This rail closes the end of a welded vehicle frame, between two corner plates that stand at 45°. Measure across from its middle and up from the floor.

The corner plates' backs meet the plane of its outer face at 279.7 to each side and slope away behind it. Two girders end on its inner face at 195 to each side; each has a tab 10 thick, 20 high and 10 long, centred at 315. The deck lies on top at 348, and shelf and caster pads join it from 200 upward.

Outside it hangs a cover panel with two tongues, 40 wide and 3 thick, at 120 to each side, their tops at 347. A push button in that panel, 19 in diameter behind, pokes through the rail's plane at the middle, 225 high, and comes away with the panel.

Take 9 kN upward at each girder. Yearly need: 60.

A flat laser-cut plate does all of this. It is 10 mm S355, 148 mm high and 559.4 mm long. The ends are cut square: their outer edges touch the corner plates and leave an open 45° groove behind for the weld.

Slots of 10.6 x 20.6 mm take the girders' tabs and locate them. Two notches in the top edge, 48 wide and 5 deep, let the panel's tongues in under the deck, with 4 mm of play to each side.

The button gets a 40 mm opening, so its lead and plug pass too. A closed hole at that height would leave a strip of only 5 mm below it, so I run the opening out through the lower edge. That leaves 103 mm of height in the middle. The moment there is 9 kN x 85 mm = 765 Nm, which gives 43 MPa.

The model, in FreeCAD:

```python
"""End rail."""

from math import sqrt
import FreeCAD as App
import Part
from FreeCAD import Vector


def mirrored(*spots):
    """Each spot and its twin across the middle."""
    return [(side * x, y) for x, y in spots for side in (-1, 1)]


def centred_box(x, y, length, width, height):
    return Part.makeBox(length, width, height, Vector(x - length / 2, y - width / 2, 0))


LENGTH, WIDTH, CORNER_CUT = 1800, 980, 200
FRAME_TOP = 348
HALF_L, HALF_W = LENGTH / 2, WIDTH / 2
DIAGONAL = HALF_L + HALF_W - CORNER_CUT
CORNER_T = 20
CORNER_BACK = DIAGONAL - CORNER_T * sqrt(2)
END_TONGUE_X = 120
TONGUE_NOTCH = (48, 5)
BUTTON_Z = 225
BUTTON_PASS = 40
WEB_T, TAB_H, TAB_PLAY, TAB_Z = 10, 20, 0.6, 315
RAIL_INSET, RAIL_Z = 18, 200
RAIL_X = HALF_L - RAIL_INSET - WEB_T
GIRDER_Y = 190


def tongue_notches(x):
    """In a rail's top edge, for the two tongues of its panel."""
    notches = []
    for nx, ny in mirrored((x, FRAME_TOP)):
        notch = centred_box(nx, ny, TONGUE_NOTCH[0], 2 * TONGUE_NOTCH[1], WEB_T)
        upright = [e for e in notch.Edges if e.BoundBox.ZLength > WEB_T / 2]
        notches.append(notch.makeFillet(2, upright))
    return notches


half = CORNER_BACK - RAIL_X - WEB_T
rail = Part.makeBox(2 * half, FRAME_TOP - RAIL_Z, WEB_T, Vector(-half, RAIL_Z, 0))
for x, y in mirrored((GIRDER_Y + WEB_T / 2, TAB_Z)):
    rail = rail.cut(centred_box(x, y, WEB_T + TAB_PLAY, TAB_H + TAB_PLAY, WEB_T))
slot = centred_box(0, RAIL_Z, BUTTON_PASS, 2 * (BUTTON_Z - RAIL_Z), WEB_T)
slot = slot.fuse(Part.makeCylinder(BUTTON_PASS / 2, WEB_T, Vector(0, BUTTON_Z, 0)))
rail = rail.cut(slot)
for notch in tongue_notches(END_TONGUE_X):
    rail = rail.cut(notch)

result = rail.removeSplitter()
Part.show(result)
```
